Behind the stainer's chamber wall hangs a sheet-metal box with two fans, which draws air through a carbon filter. Design the piece that joins the box to the wall's rear face. Zero is the centre of the wall's filter opening, 475 x 89 mm.

- The box's open end is 479 x 92 mm outside. Box and fans weigh 1.7 kg, centred 55 mm behind the wall.
- The wall has 3.4 mm holes at x ±296, z +27.5 and at x ±171, z -77.5. Screws come through them from the chamber.
- Two nuts on the wall, 7.9 mm across and 2 mm high, sit at x ±249, z 0.
- The filter cover's two legs, 1.5 x 101.6 mm, pass through the wall at x ±280.2 and stand out 2 mm.
- Three cable mounts, 19 mm square, need a flat place at x 8, 148 and 288, z -66.5.

Stay below the wall's top fold at z +102 and above its slot at z -157. Solvent vapour passes. 200 a year.

Box and wall meet on a plane, so this is a flat frame, laser-cut from 1.52 mm 304 stainless because of the vapour. The box is welded to its rear face round a 475 x 89 mm opening that matches the wall's.

The frame is 612 x 150 mm and sits 12 mm below the opening's centre. Its lower band is deeper for that reason: it takes the two lower screws and the cable mounts.

The screws come from the chamber, so the threads must be here. Sheet of 1.52 mm would hold only three turns of M3, so I press clinch nuts into four 4.2 mm holes. The load is small. The box tips with 17 N x 55 mm, and the screw rows are 105 mm apart, which gives 9 N shared by two screws.

Two 10 mm holes clear the nuts on the wall. These are higher than the sheet is thick and would otherwise hold the frame off. Two slots of 3.2 x 102 mm let the cover's legs through with 0.8 mm of play on each side.

The model, in CadQuery:

```python
"""Box flange."""

import cadquery as cq

T = 1.52
FILTER_Z, FILTER_W, FILTER_H = 494.5, 475, 89
COVER_W = 562
FILTER_EARS = 249
COVER_SLOT = (3.2, 102)
SCREWS = [(x, z - FILTER_Z) for half, z in ((296, 522), (171, 417)) for x in (-half, half)]
CLINCH = 4.2  # shank

window = cq.Workplane("XZ").rect(FILTER_W, FILTER_H).extrude(-T).edges("|Y").fillet(2)

result = (
    cq.Workplane("XZ")
    .pushPoints([(0, -12)])
    .rect(612, 150)
    .extrude(-T)
    .edges("|Y")
    .fillet(5)
    .cut(window)
    .rarray(2 * FILTER_EARS, 1, 2, 1)
    .circle(5)  # clears the two nuts on the wall
    .cutBlind(-T)
    .rarray(COVER_W - T, 1, 2, 1)
    .rect(*COVER_SLOT)
    .cutBlind(-T)
    .pushPoints(SCREWS)
    .circle(CLINCH / 2)
    .cutBlind(-T)
)
```
